This short rail joins the rear cross tube of a folding crane's base to a channel that holds a folding leg. Take the cross tube's front face as datum, on the rail's axis; the rail leaves it at 10 degrees from square. The cross tube is 70 mm high. The channel is 72 mm wide inside and begins at 130 mm. The leg, a 70 mm square tube level with the rail, hinges at 260 mm, 10 mm above the axis. Toward the rail, its end sweeps a 34 mm radius about the hinge, and at 97 degrees its top face, 25 mm from the hinge, must come to rest on the rail. At 70.5 mm an M16 bolt crosses the rail at mid-height and pulls up with 20 kN. The yearly need is 2,400 of this hand.

A 70 x 70 x 5 tube in S355 matches the cross tube's height and fits the channel with 2 mm of play. The bolt's pull makes 20 kN x 0.06 m = 1.2 kNm at the channel's mouth, or about 48 MPa.

The front end does two jobs. Its top edge reaches 231.5 mm, where the folded leg lands on it at 97 degrees. A square cut there would stand 28.5 mm from the hinge and foul the leg's 34 mm sweep, so the end is undercut by 25 degrees, which leaves over 2 mm clear.

The rear end is mitred by 10 degrees to sit flat on the cross tube. The cross hole is 24.1 mm, for a welded sleeve that keeps the M16 bolt from crushing the walls. Saw, drilling jig, weld and powder coat make it.

The model, in CadQuery:

```python
"""Near rail."""

from math import cos, radians, sin, tan
import cadquery as cq

FRAME_TUBE = (70, 70, 5, 8)
HALF = FRAME_TUBE[0] / 2
SLEEVE_HOLE = 24.1
SPLAY = 10
HINGE_S = 260
HINGE_UP = 10
FOLD = 97
RAIL_BEVEL = 25
RAIL_L = HINGE_S - (HALF - HINGE_UP) * tan(radians(FOLD / 2)) - 0.2 - HALF * tan(radians(RAIL_BEVEL))
POST_X = -368
LEAN = 16.5
STRAP_T = 8
STRAP_AT = 1075
STRAP_X = POST_X + STRAP_AT * sin(radians(LEAN))
STRAP_S = (-STRAP_X + (HALF + STRAP_T / 2) * sin(radians(SPLAY))) / cos(radians(SPLAY))

w, h, wall, r = FRAME_TUBE

# Box tube along x, overlong at both ends
blank = cq.Workplane("YZ", origin=(-HALF, 0, 0))
length = RAIL_L + 2 * HALF
bore = blank.rect(w - 2 * wall, h - 2 * wall).extrude(length).edges("|X").fillet(r - wall)
rail = blank.rect(w, h).extrude(length).edges("|X").fillet(r).cut(bore)

# Sawn ends: mitre at the start, seen from above, and bevel at the end, seen from the side
mitre = w * tan(radians(SPLAY))
bevel = w * tan(radians(RAIL_BEVEL))
plan = (
    cq.Workplane("XY")
    .polyline([(-mitre, -w), (RAIL_L + w, -w), (RAIL_L + w, w), (mitre, w)])
    .close()
    .extrude(h, both=True)
)
elevation = (
    cq.Workplane("XZ")
    .polyline([(-w, -w), (RAIL_L - bevel, -w), (RAIL_L + bevel, w), (-w, w)])
    .close()
    .extrude(w, both=True)
)

# Sleeve hole through both side walls
sleeve_hole = cq.Workplane("XZ").center(STRAP_S, 0).circle(SLEEVE_HOLE / 2).extrude(w, both=True)

result = rail.intersect(plan).intersect(elevation).cut(sleeve_hole)
```
